- One of a facing pair that grips a busway conductor when a switch box is pushed on. Three pairs carry 60 A each, a fourth is the earth contact.
- Datum: centre plane of the copper bar between the pair, and its lower rivet; depths count toward the duct.
- Copper bar: 2.5 mm thick, 16 mm wide, ends at depth 5. Two 3 mm rivets, at depths 0 and -9, pass through bar and both clips.
- Duct conductor: 6.35 mm thick, in the same plane, up to 0.5 mm off to either side. It enters edge first.
- The tip must lie at depth 46.5, as this sets the order in which earth and phases connect.
- A phase pair works inside an insulating passage, 16.8 mm wide and 13.6 mm across the pair at its narrowest, which ends at depth 26.5.
- No other spring helps. At most 2.5 A/mm².
- Indoors, dry; 12,000 a year.

The same strip must conduct and press, so it is phosphor bronze, 16 x 1.2 mm, silver plated. At 12,000 a year a progressive die pays, and strip of the clip's own width leaves no side scrap.

- **Pinch.** The facing clips rest 2.6 mm apart, so the conductor pushes each out by 1.87 mm. The free length from the lower rivet is 37.9 mm: 3 x 110,000 x 2.3 x 1.87 / 37.9³ = 26 N a side.
- **Stress.** It peaks across the rivet hole: 26 x 37.9 / 3.07 = 321 MPa, or about 407 on one side with the conductor 0.5 mm off centre, which calls for spring-hard strip.
- **Bow.** Above the pinch the pair opens to 8.6 mm, so the conductor touches only at the rounded pinch.
- **Flared tip.** It opens to 9.9 mm and catches a conductor that is up to 1.7 mm off centre.
- **Current.** Across the rivet holes a pair has 2 x 12.8 x 1.2 = 30.7 mm², or 2.0 A/mm².

All bends have a 4 mm inside radius.

The model, in OpenSCAD:

```openscad
// Stab clip. One of a pair that spreads over a 6.35 mm bus bar. The copper bar's centre plane is y = 0.
// The lower rivet is at z = -40, and the duct lies below: depth d is at z = -40 - d.

$fn = 96;

SHEET = 1.5;
COPPER = 2.5;
CLIP_T = 1.2;
SMALL_RIVET = 3;
RIVET_PLAY = 0.2;
LENGTH = 430;
STAND = 75;
FLOOR = STAND + SHEET;
STAB_TIP = 10;
BASE_H = 20;
DECK = FLOOR + BASE_H;
CONTACT_W = 16;
STAB_RIVETS = [-31, -40];
STAB_END = -45;

function unit(v) = v / norm(v);
function left(v) = [-v.y, v.x];
function turned(v, a) = v * cos(a) + left(v) * sin(a);

// Points of a bend at corner p between a and b, r on the centre line, shifted s to the left.
function bend(a, p, b, r, s, steps = 16) =
    let (
        u = unit(p - a),
        v = unit(b - p),
        way = sign(cross(u, v)),
        angle = acos(u * v),
        centre = p + unit(v - u) * r / cos(angle / 2)
    )
    [for (i = [0 : steps])
        centre + (s - way * r) * left(turned(u, way * angle * i / steps))];

// One face of the strip, s to the left of its centre line.
function side(line, radii, s) =
    let (n = len(line) - 1)
    concat(
        [line[0] + s * left(unit(line[1] - line[0]))],
        [for (i = [1 : n - 1])
            each bend(line[i - 1], line[i], line[i + 1], radii[i - 1], s)],
        [line[n] + s * left(unit(line[n] - line[n - 1]))]
    );

// Round holes that reach both ways from the XZ plane.
module holes(d, places, depth = LENGTH) {
    rotate([90, 0, 0])
        for (p = places)
            translate(p)
                cylinder(d = d, h = 2 * depth, center = true);
}

// A strip bent along a centre line in the YZ plane, half of its width to each side of the plane. Radii are inside radii.
module bent(line, t, width, radii) {
    mid = [for (r = radii) r + t / 2];
    back = side(line, mid, -t / 2);
    rotate([90, 0, 90])
        linear_extrude(width, center = true)
            polygon(concat(
                side(line, mid, t / 2),
                [for (i = [len(back) - 1 : -1 : 0]) back[i]]
            ));
}

root = (COPPER + CLIP_T) / 2;
tip = STAB_TIP - DECK;
line = [
    [root, STAB_RIVETS[0] + 5],
    [root, STAB_END - 1],
    [5, tip + 25],
    [1.7, tip + 8],
    [5.5, tip]
];

difference() {
    bent(line, CLIP_T, CONTACT_W, [4, 4, 4]);
    holes(SMALL_RIVET + RIVET_PLAY, [for (z = STAB_RIVETS) [0, z]]);
}
```
